- This is the rear half of a mobile robot's upper body cover; it also carries the controls.
- Datum: robot axis at floor level; x forward.
- Front half: meets it at x = 0.
- Fixing: by parts bonded inside it, so it needs no screw holes. Two hooks drop over the dark band's top edge, and two lugs are screwed on a plate whose top is at z = 1130.
- Dark band inside the foot: outside radius 247 mm, top at z = 296. On each side the band rises to z = 604 over x = -138 to 138, and should show through an opening.
- Inside: a shelf of 232 mm radius at z = 642 to 646. At the top, a crown of 195.5 mm radius at z = 1145.
- Emergency stop near z = 950: 16 mm barrel, 34 mm head standing 23 mm high. It takes a 150 N push and must not project.
- Two buttons with 24.8 mm barrels, a hose coupling with a 20 mm barrel, and two light bars of 21.8 × 3.8 mm.
- 130 m³/h of air enters between z = 320 and 460; fingers must not.
- Wiped daily. Build 200 a year.

At 860 mm tall and 200 a year, this is a vacuum-formed cover in 3 mm ABS. A half shell open to the front comes straight off its tool.

The foot's 251 mm radius leaves 1 mm over the dark band. The wall is upright to z = 610, clear of the shelf, then follows one long arc inward to a small collar that leaves 0.5 mm around the crown.

The stop button sits in a dish whose floor is at x = -205. Its head ends at -228, about 7 mm inside the surrounding surface. The dish's 26° flank gives room for fingers and also releases from the tool.

Air enters by 170 staggered holes of 7 mm. They total 65 cm², so it passes at about 5.5 m/s. Side openings stop at z = 595, which leaves the band 9 mm of overlap, and have 60 mm corners. Openings are routed, and the holes for fittings are drilled in a jig after forming.

The part in FreeCAD (millimetres):

```python
"""Rear shell."""

import math
import FreeCAD as App
import Part
from FreeCAD import Vector

UP = Vector(0, 0, 1)
FORE = Vector(1, 0, 0)
AFT = Vector(-1, 0, 0)
LEFT = Vector(0, 1, 0)
SIDES = (1, -1)  # left, right
WALL = 3  # formed ABS covers
BASE_R = 250
SEAM = 0.1  # each half stops this far short of the middle
RUN_ON = 20  # the shell is formed this much longer at each end, and trimmed
SHELL_R, SHELL_Z, SHELL_WAIST, SHELL_TOP_R, SHELL_TOP, SHELL_EDGE, SHELL_NECK = 251, 286, 610, 211.5, 1146, 8, 196
SHELL_CORNER_Z = 1144
ARCH_W, ARCH_TOP, ARCH_R, ARCH_FOOT_R = 196, 595, 60, 30
VENT_D, VENT_PITCH, VENT_Z, VENT_COLUMNS, VENT_ROWS = 7, 18, 387, 15, 6
VENT_HOLES = [((i - (VENT_COLUMNS - 1 + odd) / 2) * VENT_PITCH, VENT_Z + (j - (VENT_ROWS - 1 - odd) / 2) * VENT_PITCH)
              for odd in (0, 1) for j in range(VENT_ROWS - odd) for i in range(VENT_COLUMNS + odd)]
STOP_Z, STOP_FLOOR, STOP_DISH_R, DISH_SLOPE = 953, -205, 22, 26
STOP_BODY = 16
BUTTON_Z = 1024
BUTTON_BODY = 25
RELEASE_ANGLE = 125  # the brakes' release button, level with the stop button on the left
STATUS_Z, STATUS_BAR, STATUS_PITCH = 1051, (22, 4), 8
FILLER_Z = 831
FILLER_BODY = 20


def line(a, b):
    return Part.LineSegment(a, b).toShape()


def arc(a, b, c):
    return Part.Arc(a, b, c).toShape()


def half(outer, inner, low, high):
    """The rear half of a hollow cover, from low to high."""
    room = Part.makeBox(2 * BASE_R, 4 * BASE_R, high - low, Vector(-SEAM - 2 * BASE_R, -2 * BASE_R, low))
    return outer.cut(inner).common(room)


SHELL_SWEEP = ((SHELL_CORNER_Z - SHELL_WAIST) ** 2 + (SHELL_R - SHELL_TOP_R) ** 2) / (2 * (SHELL_R - SHELL_TOP_R))  # radius of the flank


def on_shell(z, angle=180):
    """A point on the outside of the shell, and the normal there."""
    lean = math.asin((z - SHELL_WAIST) / SHELL_SWEEP)
    r = SHELL_R - SHELL_SWEEP * (1 - math.cos(lean))
    out = Vector(math.cos(math.radians(angle)), math.sin(math.radians(angle)), 0)
    return out * r + UP * z, out * math.cos(lean) + UP * math.sin(lean)


def shell_skin(wall=0):
    """The body as a solid: upright to the waist, then one arc to the shoulder; with wall, the room inside it."""
    r, shoulder = SHELL_R - wall, SHELL_CORNER_Z - wall
    collar = SHELL_NECK + (WALL - wall) * math.sqrt(2) + SHELL_TOP  # radius plus height, on the 45 degree collar round the crown
    low, high = SHELL_Z - RUN_ON, SHELL_TOP + RUN_ON

    # flank, and the rounded edge between it and the shoulder
    sweep, edge = SHELL_SWEEP - wall, SHELL_EDGE - wall
    middle = r - sweep
    edge_z = shoulder - edge
    edge_x = middle + math.sqrt((sweep - edge) ** 2 - (edge_z - SHELL_WAIST) ** 2)
    lean = math.atan2(edge_z - SHELL_WAIST, edge_x - middle)
    turn = (lean + math.pi / 2) / 2
    waist = Vector(r, 0, SHELL_WAIST)
    flank_mid = Vector(middle + sweep * math.cos(lean / 2), 0, SHELL_WAIST + sweep * math.sin(lean / 2))
    flank_top = Vector(middle + sweep * math.cos(lean), 0, SHELL_WAIST + sweep * math.sin(lean))
    edge_mid = Vector(edge_x + edge * math.cos(turn), 0, edge_z + edge * math.sin(turn))
    edge_top = Vector(edge_x, 0, shoulder)

    # hollow corner between the shoulder and the collar
    hollow, eighth = 2 + wall, math.pi / 8
    corner = collar - shoulder
    reach = hollow * math.tan(eighth)
    hollow_start = Vector(corner + reach, 0, shoulder)
    hollow_mid = Vector(corner + reach - hollow * math.sin(eighth), 0, shoulder + hollow * (1 - math.cos(eighth)))
    hollow_end = Vector(corner - reach / math.sqrt(2), 0, shoulder + reach / math.sqrt(2))

    crown = Vector(collar - high, 0, high)
    top, bottom, foot = Vector(0, 0, high), Vector(0, 0, low), Vector(r, 0, low)
    section = Part.Wire([
        line(foot, waist),
        arc(waist, flank_mid, flank_top),
        arc(flank_top, edge_mid, edge_top),
        line(edge_top, hollow_start),
        arc(hollow_start, hollow_mid, hollow_end),
        line(hollow_end, crown),
        line(crown, top),
        line(top, bottom),
        line(bottom, foot),
    ])
    return Part.Face(section).revolve(Vector(0, 0, 0), UP, 360)


def shell_body(wall=0):
    """The skin with its dish for the stop button."""
    slope = math.radians(DISH_SLOPE)
    ease = math.tan(math.pi / 4 - slope / 2)
    floor, r, deep = -STOP_FLOOR - wall, STOP_DISH_R + wall * ease, 50
    round_r = 5 + wall
    reach = round_r * ease
    turn = 3 * math.pi / 4 + slope / 2

    def p(x, y):
        return Vector(-x, 0, STOP_Z + y)

    centre, outer = p(floor, 0), p(floor + deep, 0)
    lip = p(floor + deep, r + deep * math.tan(slope))
    round_start = p(floor, r - reach)
    round_mid = p(floor + round_r + round_r * math.cos(turn), r - reach + round_r * math.sin(turn))
    round_end = p(floor + reach * math.cos(slope), r + reach * math.sin(slope))
    section = Part.Wire([
        line(centre, outer),
        line(outer, lip),
        line(lip, round_end),
        arc(round_end, round_mid, round_start),
        line(round_start, centre),
    ])
    dish = Part.Face(section).revolve(Vector(0, 0, STOP_Z), FORE, 360)
    body = shell_skin(wall).cut(dish)
    rim = [e for e in body.Edges
           if isinstance(e.Curve, Part.BSplineCurve) and abs(e.CenterOfMass.z - STOP_Z) < 2 * r and -e.CenterOfMass.x > floor]
    return body.makeFillet(8 - wall, rim)


def arch():
    """The opening in each side, right through the shell."""
    def p(x, z):
        return Vector(x, -2 * SHELL_R, z)

    w, foot = ARCH_W / 2, ARCH_W / 2 + ARCH_FOOT_R
    wide = (ARCH_W + 3 * ARCH_FOOT_R) / 2
    top_in = ARCH_R * (1 - math.sqrt(0.5))
    foot_in = ARCH_FOOT_R * (1 - math.sqrt(0.5))
    spring, foot_top = ARCH_TOP - ARCH_R, SHELL_Z + ARCH_FOOT_R
    opening = Part.Wire([
        line(p(-wide, SHELL_Z - 10), p(wide, SHELL_Z - 10)),
        line(p(wide, SHELL_Z - 10), p(wide, SHELL_Z)),
        line(p(wide, SHELL_Z), p(foot, SHELL_Z)),
        arc(p(foot, SHELL_Z), p(w + foot_in, SHELL_Z + foot_in), p(w, foot_top)),
        line(p(w, foot_top), p(w, spring)),
        arc(p(w, spring), p(w - top_in, ARCH_TOP - top_in), p(w - ARCH_R, ARCH_TOP)),
        line(p(w - ARCH_R, ARCH_TOP), p(ARCH_R - w, ARCH_TOP)),
        arc(p(ARCH_R - w, ARCH_TOP), p(top_in - w, ARCH_TOP - top_in), p(-w, spring)),
        line(p(-w, spring), p(-w, foot_top)),
        arc(p(-w, foot_top), p(-w - foot_in, SHELL_Z + foot_in), p(-foot, SHELL_Z)),
        line(p(-foot, SHELL_Z), p(-wide, SHELL_Z)),
        line(p(-wide, SHELL_Z), p(-wide, SHELL_Z - 10)),
    ])
    return Part.Face(opening).extrude(LEFT * (4 * SHELL_R))


def shell_half():  # two formed halves meet in a hairline over each arch
    return half(shell_body(), shell_body(WALL), SHELL_Z, SHELL_TOP).cut(arch())


def status_slot(y, z):
    """A round-ended bar, cut aft from the middle."""
    length, height = STATUS_BAR
    r = height / 2
    a = length / 2 - r
    outline = Part.Wire([
        line(Vector(0, y - a, z - r), Vector(0, y + a, z - r)),
        arc(Vector(0, y + a, z - r), Vector(0, y + a + r, z), Vector(0, y + a, z + r)),
        line(Vector(0, y + a, z + r), Vector(0, y - a, z + r)),
        arc(Vector(0, y - a, z + r), Vector(0, y - a - r, z), Vector(0, y - a, z - r)),
    ])
    return Part.Face(outline).extrude(AFT * (2 * SHELL_R))


STATUS_BARS = [(0, STATUS_Z + side * STATUS_PITCH / 2) for side in SIDES]
BUTTON_PLACES = [on_shell(BUTTON_Z), on_shell(STOP_Z, RELEASE_ANGLE)]  # power, brake release
SHELL_FITTINGS = [((Vector(STOP_FLOOR, 0, STOP_Z), AFT), STOP_BODY + 0.2), *[(place, BUTTON_BODY) for place in BUTTON_PLACES], (on_shell(FILLER_Z), FILLER_BODY + 0.2)]

openings = [Part.makeCylinder(VENT_D / 2, 2 * SHELL_R, Vector(0, y, z), AFT) for y, z in VENT_HOLES]
openings += [status_slot(y, z) for y, z in STATUS_BARS]
for (point, way), d in SHELL_FITTINGS:
    openings.append(Part.makeCylinder(d / 2, 4 * WALL, point - way * (2 * WALL), way))

result = shell_half().cut(openings)
Part.show(result)
```
